Foot of a welded lifting column, which is bolted to a carriage's 20 mm steel deck. Datum: the column's axis on the deck; x across the track, y along it.

- Column: 400 mm square, of 12 mm walls. Gussets reach x = -437 and +335, and y = ±258 mm.
- The carriage runs on rails at x = -607 and +323 mm, with blocks 70 mm wide; the moment should reach both.
- Block screws with 13 mm heads, sunk in the deck, must stay reachable at x = -582, 298 and 348, each at y = 74 and 146 mm.
- Deck edges at x = -717 and +433; other units begin at y = 280 mm.
- Moments: 2 kN m across the track, 3.4 kN m along it in an emergency stop.
- The column must stand square and return to its place after removal.
- 20 a year.

The rails set the length. From x = -600 to +365 mm the base reaches over the inner 28 mm of one block and the whole of the other, so the deck need not carry the column's moment alone. At 530 mm wide it holds all gussets and stops 15 mm short of the next unit.

It is laser cut from 25 mm S235 and welded to the column. Its underside is then milled, leaving 22 mm, because welding pulls a plate out of flat.

Sixteen M12 screws hold it, with their heads sunk 13 mm. Ten stand in two rows 470 mm apart: in an emergency stop each takes 3.4 kN m / (0.47 m × 5) = 1.4 kN.

Two 12 mm dowels, far apart and reamed with the deck, bring the column back to its place. Six 14 mm holes let a key reach the block screws. Four 6.6 mm holes inside the column serve the milling fixture.

CAD program (CadQuery, mm):

```python
"""Column base."""

import cadquery as cq

PLATE_STOCK = 3
CLEAR = {4: 4.5, 5: 5.5, 6: 6.6, 8: 9, 10: 11, 12: 13.5, 16: 17.5}  # ISO 273 clearance holes
COUNTERBORE = {4: (8, 4.4), 5: (10, 5.5), 6: (11, 6.5), 8: (15, 9), 10: (18, 11), 12: (20, 13)}  # diameter and depth for ISO 4762 heads


def grid(xs, ys):
    return [(x, y) for x in xs for y in ys]


def row(count, pitch):
    """Evenly spaced places, centred on 0."""
    return [(k - (count - 1) / 2) * pitch for k in range(count)]


RAIL_X = 465
BLOCK_HOLES = grid(row(2, 72), row(2, 50))
DECK_Y = 1800
BLOCK_YS = row(3, 740)
COL_X = 142
COL_Y = 1690
BASE_XS, BASE_L, BASE_T, BASE_R = (-600, 365), 530, 25 - PLATE_STOCK, 6
BASE_HOLES = grid((-560, -400, -240, 0, 315), row(2, 470)) + grid((-560, -330, 300), row(2, 80))
BASE_FIXTURE_HOLES = grid(row(2, 240), row(2, 240))  # inside the column, for the milling fixture
BASE_DOWELS = [(330, -120), (-480, 120)]
DOWEL = (12, 24)
BASE_ACCESS_D = 14  # over each block screw that the base covers

DECK_BLOCK_HOLES = [(x + v, y + u) for x, y in grid((-RAIL_X, RAIL_X), BLOCK_YS) for u, v in BLOCK_HOLES]
BASE_ACCESS = [(x, y) for x, y in [(u - COL_X, v + DECK_Y - COL_Y) for u, v in DECK_BLOCK_HOLES] if BASE_XS[0] < x < BASE_XS[1] and abs(y) < BASE_L / 2]

result = (
    cq.Workplane("XY")
    .moveTo(sum(BASE_XS) / 2, 0)
    .rect(BASE_XS[1] - BASE_XS[0], BASE_L)
    .extrude(BASE_T)
    .edges("|Z")
    .fillet(BASE_R)
    .faces(">Z")
    .workplane(origin=(0, 0, 0))
    .pushPoints(BASE_HOLES)
    .cboreHole(CLEAR[12], COUNTERBORE[12][0], COUNTERBORE[12][1])
    .pushPoints(BASE_DOWELS)
    .hole(DOWEL[0])
    .pushPoints(BASE_ACCESS)
    .hole(BASE_ACCESS_D)
    .pushPoints(BASE_FIXTURE_HOLES)
    .hole(CLEAR[6])
)
```
